On each flank of a four-wheeled robot, one plate carries the pivots and shock absorbers of two wheel arms. Measure y from the robot's middle and heights from the floor.

- It bolts to the hull's flat side with M5 screws at y 0 and ±70, height 178. Two more at y ±114, height 206, enter bars that run across to the opposite plate.
- Arm pivots: y ±45, height 124, below the hull. Each pin has a 15 mm spigot, 3.5 long, entering from outside, and an M8 screw drawn up from inside.
- Each shock absorber's upper end: an M6 screw from outside at y ±92, height 190.
- Worst bump: 220 N upward at each wheel, 103.5 mm outside the plate's outer face.
- Stay at least 90 mm above the floor.
- Wet floors; 80 a year, for left and right flanks.

The bump's moment settles this part: 220 N × 107.5 mm to the plate's middle is 23.7 N m at each pivot. I use 8 mm 6061 plate. Just above a pivot seat, each half is 57 mm wide beside the central window. The section is 606 mm³ and the stress 39 MPa, against a yield of about 276.

The outline is laser-cut: 248 mm wide at the top, where the cross bars hold it, and narrowing to the pivots. Two windows save weight.

The pivot seats are bored 15 mm across and 4 deep, with a small lead-in. The 3.5 mm spigot therefore never bottoms, and the pin's flange can pull tight on the face. A 9 mm hole behind passes the M8 screw. The shock holes go right through for M6 threads.

Front and rear are symmetrical, so the same plate fits either flank.

The model, in CadQuery:

```python
"""Suspension plate. x runs along the robot from its middle (y in the brief), y is the height from the floor, and z points outward from the hull's side."""

import cadquery as cq

BELLY_SCREW_Z = 178
PIVOT = (45, 124)
SHOCK_TOP = (92, 190)
KEEL_T = 8
KEEL = [(-124, 215), (-124, 186), (-60, 107), (60, 107), (124, 186), (124, 215)]
KEEL_WINDOWS = [((-76, 76), (189, 207)), ((-23, 23), (119, 164))]
CROSS_BAR = (114, 206)
KEEL_SCREWS = [(y, BELLY_SCREW_Z) for y in (-70, 70, 0)] + [(s * CROSS_BAR[0], CROSS_BAR[1]) for s in (-1, 1)]
PIVOT_D = 15
PIVOT_SCREW = 8
PIVOT_SEAT = 4  # the depth of the plate's seat for the pin's spigot
LEAD_IN = 0.5
CLEAR = {1.6: 1.8, 3: 3.4, 4: 4.5, 5: 5.5, 6: 6.6, 8: 9}  # ISO 273 medium
BOTH = (-1, 1)


def rectangle(x, y, r):
    """A window's solid, with rounded corners."""
    return (
        cq.Workplane("XY")
        .center((x[0] + x[1]) / 2, (y[0] + y[1]) / 2)
        .rect(x[1] - x[0], y[1] - y[0])
        .extrude(KEEL_T)
        .edges("|Z")
        .fillet(r)
    )


plate = (
    cq.Workplane("XY")
    .polyline(KEEL)
    .close()
    .extrude(KEEL_T)
    .edges("|Z and (not <Y)")
    .fillet(8)
    .edges("|Z and <Y")
    .fillet(16)
)

plate = (
    plate.faces(">Z")
    .workplane(origin=(0, 0, KEEL_T))
    .pushPoints(KEEL_SCREWS)
    .hole(CLEAR[5])
    .pushPoints([(s * PIVOT[0], PIVOT[1]) for s in BOTH])
    .cboreHole(CLEAR[PIVOT_SCREW], PIVOT_D, PIVOT_SEAT)
)
plate = (
    plate.faces(">Z")
    .edges("%CIRCLE")
    .filter(lambda e: abs(e.radius() - PIVOT_D / 2) < 0.01)
    .chamfer(LEAD_IN)
)
plate = (
    plate.faces(">Z")
    .workplane(origin=(0, 0, KEEL_T))
    .pushPoints([(s * SHOCK_TOP[0], SHOCK_TOP[1]) for s in BOTH])
    .hole(6)
)

for y, z in KEEL_WINDOWS:
    plate = plate.cut(rectangle(y, z, 8))

result = plate
```
